A lid latch has a steel rocker that tips 2.7 degrees on a 3.9 mm pin. Two of these brackets, one at each side, hold the pin above the instrument's floor. Datum: the floor's top face, under the middle of the pin; mm.
- Pin axis: 13.5 above the floor.
- Rocker's outer faces: 22 to each side. Clips on the pin sit at 24, and the pin ends at 26.5.
- M3 nuts in the floor: 34.3 to each side, 4.5 ahead of and behind the axis.
- The floor ends 10 ahead of the axis, where it reaches 45 to each side; another part's foot begins 15.5 behind.
- Load on each: 25 N upward from the shut lid, for years; 73 N rearward if somebody pushes 100 N on the low end of the opening bar.
- Indoors, dry.
- 2,000 a year, the same piece left and right if possible.

Only 2 mm lie between rocker and clip, so the upright has to be thin: 1.5 mm sheet leaves 0.3 mm to the rocker and 0.2 mm to the clip. A simple angle of galvanised steel, laser-cut and bent once, does the job and needs no paint.

The foot points away from the rocker, where a screwdriver reaches its two screws. The upward pull bends it most at the screw holes: 25 N x 11.25 mm / 4.2 mm³ = 67 MPa, which is low for steel. The rearward push runs along the upright's 18 mm width, its stiff direction.

The pin's hole is 4.1 mm, for a free fit, and is drilled after bending, so that the bend's tolerance does not change the height of the axis. The upright ends 6.5 mm above it. The piece is symmetrical front to back, so one shape turned round serves both sides.

The part in FreeCAD (millimetres):

```python
"""Bracket. x = 0 is the upright's face toward the rocker, 22.3 to the side of the brief's datum; z = 0 is the floor's top face."""

import math
import FreeCAD as App
import Part
from FreeCAD import Vector

SHEET = 1.5
PAN = 27  # underside of the floor; this and PIN_Z are heights above the bench
FLOOR = PAN + SHEET
PIN_Z = 42

LENGTH = 18
WIDTH = 18
HEIGHT = PIN_Z - FLOOR + 6.5


def point(x, z):
    return Vector(x, -WIDTH / 2, z)


# Bent sheet, with an inner radius of one thickness
bend = 2 * SHEET  # outer radius, and the distance of its centre from both outer faces
outer = bend - bend * math.sqrt(0.5)
inner = bend - SHEET * math.sqrt(0.5)
section = Part.Wire([
    Part.LineSegment(point(0, HEIGHT), point(0, bend)).toShape(),
    Part.Arc(point(0, bend), point(outer, outer), point(bend, 0)).toShape(),
    Part.LineSegment(point(bend, 0), point(LENGTH, 0)).toShape(),
    Part.LineSegment(point(LENGTH, 0), point(LENGTH, SHEET)).toShape(),
    Part.LineSegment(point(LENGTH, SHEET), point(bend, SHEET)).toShape(),
    Part.Arc(point(bend, SHEET), point(inner, inner), point(SHEET, bend)).toShape(),
    Part.LineSegment(point(SHEET, bend), point(SHEET, HEIGHT)).toShape(),
    Part.LineSegment(point(SHEET, HEIGHT), point(0, HEIGHT)).toShape(),
])
bracket = Part.Face(section).extrude(Vector(0, WIDTH, 0))

# Bracket screws
holes = [Part.makeCylinder(3.4 / 2, 8, Vector(12, y, -4)) for y in (-4.5, 4.5)]
# Pin
holes.append(Part.makeCylinder(4.1 / 2, 8, Vector(-4, 0, PIN_Z - FLOOR), Vector(1, 0, 0)))

result = bracket.cut(holes)
Part.show(result)
```
